- Closes the magnetic circuit behind an outrunner's magnets and holds them against spin.
- Inside it: fourteen arc magnets, 8.8 mm wide, 20 mm high, 2.8 g each, bonded on a 49.9 mm outside diameter. They stand from 7.5 to 27.5 mm above the motor's mounting face, with about 1.1 T in the gap.
- Above: a cap with a 50.06 mm spigot, 3.5 mm deep, and a shoulder at 29 mm. Notches in the spigot's lower 2 mm take the magnets' upper ends.
- Below: the mounting face stands still, with leads lying up to 4 mm above it.
- Speed up to 9,000 rpm. Low mass counts, most of all at this radius.
- Wet conditions. 2,400 needed a year.

This has to be magnetic, so aluminium is out. Plain S235 carries flux well and turns easily from tube; a coating keeps the rust off.

The bore is 50 mm, a press fit on the cap's spigot, with a 0.3 mm lead-in at the top. The ring runs from 5 mm to 29 mm, which clears the leads and overlaps the magnets at both ends.

Wall thickness is a trade. Half of each magnet's flux turns each way: 4.4 × 20 mm × 1.1 T, spread over a section 2 mm by 24 mm, is about 2.0 T. That is already close to saturation, so I would not go thinner. A thicker wall adds mass at the worst radius, so it stays at 2 mm.

Strength is no issue. At 9,000 rpm each magnet pushes outward with about 60 N, and the ring backs it directly, so the bond isn't pulled.

The part in CadQuery (millimetres):

```python
"""Rotor flux ring."""

import cadquery as cq

BELL_D = 54
BELL_Z = 5
RING_BORE = 50
RING_TOP = 29
EDGE = 0.3  # lead-in chamfers

rim, bore = BELL_D / 2, RING_BORE / 2

# The half section (radius, z), turned about Z
result = (
    cq.Workplane("XZ")
    .polyline(
        [
            (bore, BELL_Z),
            (rim - 0.5, BELL_Z),
            (rim, BELL_Z + 0.5),
            (rim, RING_TOP),
            (bore + EDGE, RING_TOP),
            (bore, RING_TOP - EDGE),
        ]
    )
    .close()
    .revolve(360, (0, 0, 0), (0, 1, 0))
)
```
